A robot's plunger opens a lane of a vending shelf by pushing this slider 21 mm rearward; a spring returns it. Each machine has 45, so 135,000 a year.

Datum: the gate's centre plane (x), the shelf's front edge (y, rearward), its top face (z).

- Shelf: 1.5 mm steel, with a front lip down to z -17.
- Channel below: 29 mm wide at the shelf, narrowing to 28.4 mm at its floor at z -30.2, with 1 mm radii along the floor; rear wall at y 131.
- Plunger: 8 mm, at x -7, z -23.8. Its tip ends at y 18.
- Spring: 11.5 mm outside, 1.4 mm wire, axis at x 0, z -24.2, rear end at y 130.7. It gives 36 N at 63.7 mm and 62 N after the stroke.
- Two levers above, undersides at z -8.2, have grooves 5.3 mm wide and open below, up to z -4.0. At rest the slider must engage them at x -4.5, y 12 and x -5.5, y 59. Take 20 N on each.

It runs dry and cold.

It slides dry against up to 62 N of spring, in large numbers, so it is moulded in POM.

The pad stands 3 mm ahead of the shelf's edge, under the lip; from there to y 18 is the 21 mm stroke. It is 28 mm wide, so the plunger strikes well inside it. At rest the front wall lies behind the lip, which is the stop.

The plunger pushes 7 mm off centre: against the spring that is 62 x 7 = 434 N mm. The top plate guides over more than 80 mm, so this puts only about 5 N on the sides, with 0.2 mm of play each side. The grooves turn with the levers and can press both pegs sideways, which adds up to 2 x 20 = 40 N. On an edge of 80 x 2.8 mm, 45 N is 0.2 N/mm2, which is little for POM. An upstand at its tail runs under the shelf and stops it tipping.

The spring bears on the rear wall at y 67, almost level with the plunger. A flat tongue, 8.2 x 2.4 mm, goes 38 mm into it against buckling, and still clears the channel's end after the stroke.

Two 5 mm pegs reach z -4.3 in the grooves. The mould parts in the centre plane, with a side core for the pegs. Ribs stand on 1 mm radii.

The model, in OpenSCAD:

```openscad
// Gate target. The plunger strikes its pad; the spring sits in line with it, on the tongue, and holds it against the shelf's lip. Its two pegs work the gate.

$fn = 96;
eps = 0.002;

ROOT = 1;  // radius at the foot of a moulded rib or thin wall
TRAY_SHEET = 1.5;
GATE_PIN_Y = 27;
REAR_AXIS = [1, GATE_PIN_Y + 34];
PEG = 5;
PEG_TOP = -4.3;
GATE_PEG = [-4.5, -15];
REAR_PEG = [-6.5, -2];
GEARBOX_WIDTH = 33;
GEARBOX_WALL = 2;
TARGET_UNDER = -30;
TARGET_PLATE = [-11.5, -8.4];
TARGET_PAD = [28, -18];
TARGET_NOSE = -3;
TARGET_END = 67;
TARGET_TAIL = 90;
TARGET_SPRING_Z = -24.2;  // the spring's axis
TARGET_GUIDE = 38;        // the length of the tongue in it
DRAFT = 0.55;
WEB = 2.4;

TARGET_PEGS = [[GATE_PEG[0], GATE_PIN_Y + GATE_PEG[1]], REAR_AXIS + REAR_PEG];

half = GEARBOX_WIDTH / 2 - GEARBOX_WALL - 0.3;
front = TRAY_SHEET + 0.1;
under = TARGET_PLATE[0];
top = TARGET_PLATE[1];
width = TARGET_PAD[0];
brow = TARGET_PAD[1];
end = TARGET_END;

// A block from y0 to y1 and z0 to z1 that reaches out both ways from x = 0;
// with draft it narrows toward its ends, with negative draft it widens.
module block(y0, y1, z0, z1, reach, draft = DRAFT) {
    size = [y1 - y0, z1 - z0];
    taper = 2 * reach * tan(draft);
    for (side = [0, 1])
        mirror([side, 0, 0])
            rotate([90, 0, 90])
                translate([(y0 + y1) / 2, (z0 + z1) / 2, 0])
                    linear_extrude(height = reach, scale = [1 - taper / size[0], 1 - taper / size[1]])
                        square(size, center = true);
}

// Places its children at the four corners of the pocket, x away from the middle.
module pocket_corners(x) {
    inset = ROOT - x * tan(DRAFT);
    for (y = [front + 2.8 + inset, end - 2.5 - inset],
         z = [TARGET_UNDER + 2.5 + inset, under - inset - eps])
        translate([x, y, z])
            rotate([0, 90, 0])
                children();
}

// The hollow beside the web, with a radius at the foot of every wall.
module pocket() {
    hull() {
        pocket_corners(WEB / 2 + ROOT)
            rotate_extrude($fn = 32)
                polygon(concat(
                    [[0, 0]],
                    [for (i = [0:8]) ROOT * [cos(90 - i * 11.25), -sin(90 - i * 11.25)]]
                ));
        pocket_corners(half + ROOT)
            cylinder(h = eps, r = ROOT, $fn = 32);
    }
}

module plate() {
    difference() {
        block(front, TARGET_TAIL, under, -TRAY_SHEET - 0.3, half);
        block(front - 1, TARGET_TAIL - 2.5, top, 1, half + 1, -DRAFT);
    }
}

module nose() {
    difference() {
        block(TARGET_NOSE, front + 1, TARGET_UNDER, brow, width / 2);
        block(TARGET_NOSE + 2.6, front + 2, TARGET_UNDER + 3.5, brow - 3.5, width / 2 + 1, -DRAFT);
    }
}

module tongue() {
    translate([-WEB / 2, end - 1, TARGET_SPRING_Z - 4.1])
        cube([WEB, TARGET_GUIDE + 1, 8.2]);
}

module peg() {
    height = PEG_TOP - (top - 0.5);
    translate([0, 0, top - 0.5])
        cylinder(h = height, r1 = PEG / 2, r2 = PEG / 2 - height * tan(DRAFT));
}

module peg_hole() {
    depth = PEG_TOP - (top - 1);
    translate([0, 0, top - 1])
        cylinder(h = depth + eps, r1 = 0.8 - depth * tan(DRAFT), r2 = 0.8);
}

difference() {
    union() {
        plate();
        block(front, end, TARGET_UNDER, under + 1, half - 0.3);
        nose();
        tongue();
        for (p = TARGET_PEGS)
            translate(p) peg();
    }

    for (side = [0, 1])
        mirror([side, 0, 0]) {
            pocket();

            // clear of the radii along the channel's floor
            translate([0, end, 0])
                rotate([90, 0, 0])
                    linear_extrude(height = end - TARGET_NOSE)
                        polygon([
                            [half - 1.4, TARGET_UNDER - 0.1],
                            [half, TARGET_UNDER - 0.1],
                            [half, TARGET_UNDER + 1.3]
                        ]);
        }

    for (p = TARGET_PEGS)
        translate(p) peg_hole();
}
```
